Closing the upper end of a 16 mm air cylinder, this plug also carries the cushion that stops the slide when it withdraws. Measured from the cylinder's end face inward, the bore has a seat 18 mm across and 1.6 mm deep, an air port at 10.5 mm, and a piston that must come to rest at 12.5 mm. A cover plate lies on the end face, with a recess 11.6 mm across and 1.3 mm deep over the plug. The seal is a 12 x 2 mm O-ring, and the cushion is a polyurethane ring, 10 mm outside, 6.5 mm inside and 3 mm thick. Air at 8 bar pushes the plug outward with 161 N, and a carriage of about 0.6 kg arrives at 220 mm/s. Each slide has one plug, 500 a year in all.

I turn the plug from 6061-T6 bar. A flange 17.7 mm across and 1.5 mm thick drops into the 1.6 mm seat, and the cover traps it, so the plug needs no thread or screws of its own. The air pushes it against the cover.

The sealed seat is 15.95 mm across and ends at 8.5 mm. Its groove, 12.6 mm at the root, squeezes the 2 mm cord to 1.7 mm, which is 15%. From there a 12 mm nose runs on to 11 mm. The port at 10.5 mm opens into the 2 mm gap round this nose, so it stays free even with the piston at its stop.

The cushion sits 1.5 mm deep in the nose and stands 1.5 mm proud, which puts the piston's stop at 12.5 mm. A lip of 9.4 mm over the 10 mm recess keeps it in without glue. A low pilot enters the cover's recess.

The part in build123d (millimetres):

```python
"""Slide plug."""

from build123d import *

BASE_H = 11.5
AIR_GAP = 1.5
PLATE_T = 4  # end plate, housing cover and head cap
BODY_H = 55
GASKET_T = 1
HEAD_H = 23
PLATE_Z = BASE_H + AIR_GAP
BODY_Z = PLATE_Z + PLATE_T
GASKET_Z = BODY_Z + BODY_H
HEAD_Z = GASKET_Z + GASKET_T
CAP_Z = HEAD_Z + HEAD_H
EDGE = 0.5
BORE = 16
BORE_PLAY = 0.05
FLANGE_D, FLANGE_H = 17.7, 1.5
PILOT_D = 10.9
PILOT_H = 1
SEAL_ROOT = 12.6
SEAL_W = 2.65
SEAL_AT = 4
GLAND_L = 10
PLUG_SEAT_L = 8.5
NOSE_D = 12
BUMPER_D = 10
BUMPER_H = 3
BUMPER_SINK = 1.5
BUMPER_LIP_D, BUMPER_UNDERCUT = 9.4, 0.9
BUMPER_PROUD = BUMPER_H - BUMPER_SINK
PISTON_H = 10
GUIDE_L = 10
BREAK = 0.3  # chamfer on turned edges
SLIDE_STROKE = 35
SLIDE_PISTON_Z = BODY_Z + GLAND_L + BUMPER_PROUD + SLIDE_STROKE
SLIDE_PLUG_L = CAP_Z - (SLIDE_PISTON_Z + GUIDE_L + PISTON_H + BUMPER_PROUD)


def outline(corners):
    """A sketch through (x, y) or (x, y, radius) corners."""
    with BuildSketch(mode=Mode.PRIVATE) as sketch:
        Polygon(*[c[:2] for c in corners], align=None)
        for x, y, radius in (c for c in corners if len(c) == 3):
            fillet(sketch.vertices().sort_by_distance((x, y, 0))[0], radius)
    return sketch.sketch


def section(points):
    """Half the section of a round piece about z, through (diameter, z) or (diameter, z, radius) points."""
    return Plane.XZ * outline([(d / 2, *rest) for d, *rest in points])


def seal_groove(d, z):
    return [(d, z), (SEAL_ROOT, z), (SEAL_ROOT, z + SEAL_W), (d, z + SEAL_W)]


def closure(length):
    """Flange and sealed seat of a gland or plug; the cylinder's end face is z = 0."""
    seat = BORE - BORE_PLAY
    return [(FLANGE_D, 0), (FLANGE_D, FLANGE_H), (seat, FLANGE_H), *seal_groove(seat, SEAL_AT), (seat, length - EDGE), (seat - 2 * EDGE, length)]


def plug_section(nose, length):
    pilot = [(0, -PILOT_H), (PILOT_D - 2 * BREAK, -PILOT_H), (PILOT_D, BREAK - PILOT_H), (PILOT_D, 0)]
    return section([*pilot, *closure(PLUG_SEAT_L), (nose, PLUG_SEAT_L), (nose, length), (0, length)])


def bumper_seat(face):
    """A recess whose lip holds a bumper in."""
    floor = face - BUMPER_SINK
    lip = floor + BUMPER_UNDERCUT
    return section([(0, floor), (BUMPER_D, floor), (BUMPER_D, lip), (BUMPER_LIP_D, lip), (BUMPER_LIP_D, face), (0, face)])


with BuildPart() as plug:
    revolve(plug_section(NOSE_D, SLIDE_PLUG_L), Axis.Z)
    revolve(bumper_seat(SLIDE_PLUG_L), Axis.Z, mode=Mode.SUBTRACT)

result = plug.part
```
